The optical unit of a car CD player floats on four coil springs. Inside each spring goes a part that calms its swing by stirring silicone oil.

- Floor to underside of the floating sheet: 11.5 mm. The sheet is 1 mm thick with a 3 mm hole above each spring.
- The float is 1.5 mm in every direction. The part must follow it with little stiffness of its own.
- Spring: 13.4 mm inside diameter.
- A cap on the floor, 0.9 mm thick, closes the oil space. Its upright ring is 11.4 mm outside and 9 mm inside at its foot, and ends 3.2 mm above the floor.
- The springs carry the weight, about 147 g over all four.
- -20 to 85 °C, no leaks. Fitted by hand, 240,000 a year.

The part is a soft rubber bag, open at the bottom, with a stem hanging from its roof into the oil. EPDM at about 20 Shore A is used because silicone oil does not swell it, as it would silicone rubber.

Walls and roof are 0.85 mm thick, so the bag gives way easily. Its outside is 12.7 mm, which fits inside the spring. The mouth is 11 mm and stretches by 4 % over the cap's ring. Alone, that neither seals nor holds it: at about 0.7 MPa the rubber presses with only 4 kPa (0.7 x 0.04 x 0.85 / 5.7), or 0.25 N over the 1.7 mm of the ring below its tapered top. Wet with oil, at a friction of 0.2, it resists a pull of 0.05 N, while the bag pulls with an estimated 0.2 N when the unit floats 1.5 mm up. So a stainless steel band, 12.6 mm inside, 13 mm outside and 1.7 mm high, is pushed down over the mouth once the cap is in. It is an extra piece, 240,000 a year. It squeezes the wall by 28 %, to 0.6 mm, so the rubber presses with about 0.2 MPa (0.7 x 0.28) and resists 2.4 N, and it still fits the spring. Leaks are then to be tested at 85 °C.

The stem is 3 mm thick and ends 4 mm above the floor. That leaves 3.1 mm to the cap, twice the downward float. Moving sideways or up and down, it has to push oil around itself.

On top a 3 mm stud passes through the sheet. Its 3.8 mm shoulder snaps behind the hole, and a tapered tip leads it in. Alone, the 3 mm tip would be too short to pull by: when the taper jams in the hole, only 0.7 mm of it stands above the sheet. So it runs on as a tail 2 mm thick and 10 mm long, which the fitter pulls and then cuts back to 3 mm above the sheet. The mould parts at the mouth; the rubber is soft enough to strip off the small undercut. Damping is to be tested.

The model, in OpenSCAD:

```openscad
// Damper.

$fn = 96;

T = 1;
OPTICS_Z = 31.5;
DECK_Z = 19;
DAMPER_HOLE = 3;
DAMPER_H = OPTICS_Z - DECK_Z - T;
CAP_T = 0.9;

function unit(v) = v / norm(v);

// The arc of radius r that rounds corner p between its neighbours p0 and p1.
function fillet(p0, p, p1, r) =
    let (
        a = unit(p0 - p),
        b = unit(p1 - p),
        half = acos(a * b) / 2,
        centre = p + unit(a + b) * r / sin(half),
        start = p + a * r / tan(half) - centre,
        from = atan2(start[1], start[0]),
        sweep = sign(a[1] * b[0] - a[0] * b[1]) * (180 - 2 * half),
        steps = ceil($fn / 4)
    )
    [for (i = [0 : steps])
        let (t = from + sweep * i / steps)
        centre + r * [cos(t), sin(t)]];

// An outline of corners [u, v] or [u, v, radius].
function shape(corners) =
    let (
        n = len(corners),
        points = [for (c = corners) [c[0], c[1]]]
    )
    [for (i = [0 : n - 1])
        each len(corners[i]) > 2
            ? fillet(points[(i + n - 1) % n], points[i], points[(i + 1) % n], corners[i][2])
            : [points[i]]];

// Revolves an outline of [radius, z] about an upright axis.
module turned(corners) {
    rotate_extrude()
        polygon(shape(corners));
}

h = DAMPER_H;
r = DAMPER_HOLE / 2;
stud = [[2.2, h], [r, h], [r, h + T], [r + 0.4, h + T], [1, h + T + 3], [1, h + T + 13], [0, h + T + 13]];  // pulled through by its tail, which is then cut off

turned([
    [0, 4], [1.4, 4, 0.6], [1.5, h - 3.3, 0.4], [5.45, h - 3.3, 2.2], [5.5, CAP_T],  // a steel band holds the mouth on the cap's ring
    [6.35, CAP_T], [6.3, h - 2.45, 3], [2.3, h - 2.45, 0.4], each stud
]);
```
